Behind a belt pulley, the rear end of a long 35 mm steel tube needs a bearing support inside an aluminium robot arm. The arm has a 130 mm bore, 12 mm deep from the motor's mounting face, and a 122 mm opening beyond. The motor's own pilot fills the first 4 mm. Counted forward from that face, the tube's bearing (35 × 55 × 10) lies at 8 to 18 mm and the pulley begins at 19. A 20 mm shaft turns inside the tube and runs on through the support into the motor; it carries a 33 mm thrust washer at the tube's end. The belt pulls with up to about 1 kN, and heat moves the tube by up to 0.3 mm along its axis, which the bearing must follow. With the motor off, a fitter must be able to pull the support out and to gauge the belt's tension. The place is dry; 60 a year.

The support is a turned disc of 6061-T6. Being aluminium like the arm, it keeps its press fit as both warm up. It is 130.03 mm across for that fit, and starts at 4.1, just clear of the motor's pilot, which also keeps it from backing out.

A 70 mm collar reaches forward to 18, 1 mm short of the pulley, and gives the bearing a 7.5 mm wall over its full width. The seat is 55.02 mm, so the outer ring can slide. Its shoulder lies at 7, which leaves 1 mm for a movement of 0.3. The 49 mm bore behind it clears the shaft's washer by 8 mm all round. Rim and seat are turned in one chucking, so the tube stays in line with the motor.

Four 20 mm windows on a 98 mm circle fit between the collar and the edge of the 122 opening. A puller hooks through them, and the belt gauge reaches in the same way.

CAD program (CadQuery, mm):

```python
"""Bearing shield."""

import cadquery as cq

PRESS = 0.03
FLOAT_PLAY, FLOAT_ROOM = 0.02, 1  # the forearm grows more with heat than its steel tubes, so one bearing of each floats in an H7 seat, this far from the shoulder
WRIST_MOTOR_PILOT = 130
SHIELD_SEAT = 12
EDGE = 0.5
SHIELD_BEARING = 8

# The half section, from (diameter, z) corners.
SHIELD = [
    (WRIST_MOTOR_PILOT + PRESS, 4.1),
    (WRIST_MOTOR_PILOT + PRESS, SHIELD_SEAT),
    (70, SHIELD_SEAT),
    (70, 18),
    (55 + FLOAT_PLAY, 18),
    (55 + FLOAT_PLAY, SHIELD_BEARING - FLOAT_ROOM),
    (49, SHIELD_BEARING - FLOAT_ROOM),
    (49, 4.1),
]

piece = (
    cq.Workplane("XZ")
    .polyline([(d / 2, z) for d, z in SHIELD])
    .close()
    .revolve(360, (0, 0), (0, 1))
)

# every outer corner chamfered: the rim and the smallest bore, then the top of the boss
piece = piece.edges(cq.selectors.RadiusNthSelector(0) + cq.selectors.RadiusNthSelector(-1)).chamfer(EDGE)
piece = piece.faces(">Z").edges().chamfer(EDGE)

# windows for a puller and the belt gauge
windows = (
    cq.Workplane("XY")
    .polarArray(98 / 2, 45, 360, 4)
    .circle(20 / 2)
    .extrude(SHIELD_SEAT + 0.5)
)

result = piece.cut(windows)
```
